A rotor boom hangs under each half of a foam drone wing. This piece sits flush in the wing's underside and spreads the boom's load. The datum is the point where the boom's centreline crosses the wing spar.

Below, two boom feet, each 38 mm across and 11 mm long, sit 18 mm ahead and 100 mm aft. Each has a 5 mm locating pin in its middle and M3 screws 14.5 mm to either side. The screws' nuts have 4.4 mm barrels and 9 mm flanges. Above, a pair of ribs, 12 mm thick together, has tabs 24 mm long at the datum and 12 mm long at 42 mm aft. The spar's lower side lies 3 mm above the wing's underside and should rest on this piece.

With one rotor at full thrust, the front foot pushes up with 98 N while the rear one pulls down with 74 N. Width available: 50 mm. Yearly need: 600.

Foam can't take screws or point loads, so the feet need a stiff plate between them and the wing. I use 3 mm plywood, which fills the depth under the spar, and cut it on the laser with all its holes.

At 48 x 150 mm it reaches 6.5 mm past the front foot and 14.5 mm past the rear one, and carries the load to foam on all sides. The main path is through the ribs: their tabs are glued into slots 12.4 mm wide, 24.2 and 12.2 mm long, and lead the boom's moment up to the spar.

Holes of 5.2 mm take the feet's pins, which place the boom, so the screws only clamp. The nuts go in from above through 4.5 mm holes. The rear foot's 74 N then pulls their flanges against the plywood, 37 N each, and doesn't rely on glue. The flanges end 5 mm inside the plate's edge.

CAD program (build123d, mm):

```python
"""Backing plate.

x = 0 is the boom's centreline, y runs aft from the wing's leading edge, and z = 0 is the wing's underside.
The datum, where the boom crosses the spar, lies at y = 70.
"""

from build123d import *

PLY = 3
SEAT_PLY = 6
PLAY = 0.2  # glue gap in plywood and foam, across
BLIND_NUTS = {3: (9, 4.4, 2), 5: (14, 6.5, 6)}  # flange, barrel, barrel's length
SPAR = (18, 16, 1000)  # outside, inside, length; its 45 degree plies keep the booms from twisting the wing
SPAR_AT = (70, PLY + SPAR[0] / 2)
BACKING, BACKING_Y = (48, 150), 115
BOOM_RIB_T = SEAT_PLY
RIB_TABS = {SPAR_AT[0]: 24, 112: 12}  # of a boom rib, in its backing plate: place and length
SADDLE_Y = (52, 170)
SADDLE_SCREWS = 29
SADDLE_PILOT = (5, 2.5)


def nut_holes(places, size=3):
    with Locations(*places):
        Circle((BLIND_NUTS[size][1] + 0.1) / 2, mode=Mode.SUBTRACT)


def backing_nuts():
    return [(dx * SADDLE_SCREWS / 2, y) for y in SADDLE_Y for dx in (1, -1)]


with BuildPart() as plate:
    with BuildSketch():
        with Locations((0, BACKING_Y)):
            RectangleRounded(*BACKING, 2)
        for y, length in RIB_TABS.items():
            with Locations((0, y)):
                Rectangle(2 * (BOOM_RIB_T + PLAY), length + PLAY, mode=Mode.SUBTRACT)
        with Locations(*((0, y) for y in SADDLE_Y)):
            Circle((SADDLE_PILOT[0] + PLAY) / 2, mode=Mode.SUBTRACT)
        nut_holes(backing_nuts())
    extrude(amount=PLY)

result = plate.part
```
